This plate closes the top of a dispensing head and roofs the motor behind it. Distances run back from the head's front face; y is from its centre line.

- The head's body is a trough 100 wide and 31 mm deep. Its upper end has M4 threads at y = ±42.5, 27 mm back.
- A front cover is screwed to the plate at y = ±16.
- A motor 57 mm square hangs 0.5 mm below, from 31 to 142 mm back.
- A cable chain's end hangs under one side and an air valve under the other, each by M4 threads at 59 and 77 mm back, y = 41. Right and left heads have them on opposite sides.
- Two 4 mm air tubes rise from the valve at 99 and 113 mm, and a third on the chain's side at 106 mm.
- A sheet hood, 100 mm wide inside, is screwed on at both sides, 127 and 143 mm back.
- Hung load: 10 N in all, about 80 mm back. 240 a year.

One plate should serve both heads, so I make it symmetrical: both sides get the same pair of countersunk M4 holes and the same 11 x 30 mm slot for tubes. One slot passes the valve's two tubes, the other the third tube.

It is 100 x 150 mm, long enough to cover the motor and take the hood's rear screws. The motor sits only 0.5 mm below, so nothing may stick out underneath there, and all M4 screws enter from above with sunk heads.

Cover and hood are screwed into the edges: M3 threads 7 mm deep in front and 6 mm deep at the sides. That sets the thickness, since 6 mm leaves 1.5 mm either side of an M3 thread. The load is small. 10 N acts 49 mm behind the trough's rear edge, and the end screws, 4 mm in front of that edge, share about 120 N.

It is milled from 6061 plate, the edge holes are drilled in a jig, and it is anodised.

CAD program (FreeCAD, mm):

```python
"""Z top plate. Runs back over the motor, and carries the chain's end, the solenoid valve and the hood.

x is down, from the middle of the plate's thickness, and z toward the front; the head's front face is z = 26.
"""

import FreeCAD as App
import Part
from FreeCAD import Vector

PITCH = {3: 0.5, 4: 0.7, 5: 0.8, 6: 1.0, 8: 1.25}
TAP_DRILL = {3: 2.5, 4: 3.3, 5: 4.2, 6: 5.0, 8: 6.8}
CLEAR = {3: 3.4, 4: 4.5, 5: 5.5, 6: 6.6, 8: 9.0}
SINK = 2.24  # ISO 10642 head, in thread diameters
ROOF = 26
END_PLATE = 6
HEAD_WIDE = 100
Z_END_SCREWS = [(-42.5, -1), (42.5, -1)]
Z_COVER_SCREWS = (-16, 16)
HOOD_BACK = -124
HOOD_SCREWS_Z = (-101, -117)
SHELF_Y, SHELF_SCREWS_Z, SHELF_SLOT_Z = 41, (-33, -51), -80
WAYS = {"+X": (1, 0, 0), "-X": (-1, 0, 0), "+Y": (0, 1, 0), "-Y": (0, -1, 0), "+Z": (0, 0, 1), "-Z": (0, 0, -1)}


def on(face, level, spot=(0, 0)):
    """A point on the face that looks that way; spot holds the other two coordinates."""
    a, b = spot
    if face[1] == "X":
        return Vector(level, a, b)
    if face[1] == "Y":
        return Vector(a, level, b)
    return Vector(a, b, level)


def drilled(face, level, spots, d, depth):
    inward = Vector(*WAYS[face]) * -1
    return [Part.makeCylinder(d / 2, depth, on(face, level, spot), inward) for spot in spots]


def tapped(face, level, spots, m, depth, blind=False):
    tools = drilled(face, level, spots, m, depth)
    if blind:
        tools += drilled(face, level, spots, TAP_DRILL[m], depth + 2 * PITCH[m])
    return tools


def mouth(face, level, spots, d, wide):
    inward = Vector(*WAYS[face]) * -1
    return [Part.makeCone(wide / 2, d / 2, (wide - d) / 2, on(face, level, spot), inward) for spot in spots]


def countersunk(face, level, spots, m, depth):
    return drilled(face, level, spots, CLEAR[m], depth) + mouth(face, level, spots, CLEAR[m], SINK * m)


def rounded(size, radius, middle, height):
    """A rectangle with round corners in y and z, raised along x from its middle."""
    wide, long = size
    box = Part.makeBox(height, wide, long, middle - Vector(0, wide / 2, long / 2))
    corners = [e for e in box.Edges if e.BoundBox.XLength > height / 2]
    return box.makeFillet(radius, corners)


plate = Part.makeBox(END_PLATE, HEAD_WIDE, ROOF - HOOD_BACK, Vector(-END_PLATE / 2, -HEAD_WIDE / 2, HOOD_BACK))

cuts = countersunk("-X", -END_PLATE / 2, Z_END_SCREWS, 4, END_PLATE)
cuts += tapped("+Z", ROOF, [(0, y) for y in Z_COVER_SCREWS], 3, 7, blind=True)
for k, face in ((-1, "-Y"), (1, "+Y")):
    cuts += countersunk("-X", -END_PLATE / 2, [(k * SHELF_Y, z) for z in SHELF_SCREWS_Z], 4, END_PLATE)
    cuts += [rounded((11, 30), 4.5, on("-X", -END_PLATE / 2, (k * (SHELF_Y - 1), SHELF_SLOT_Z)), END_PLATE)]  # air tubes
    cuts += tapped(face, k * HEAD_WIDE / 2, [(0, z) for z in HOOD_SCREWS_Z], 3, 6, blind=True)

piece = plate
for tool in cuts:
    piece = piece.cut(tool)

result = piece.removeSplitter()
Part.show(result)
```
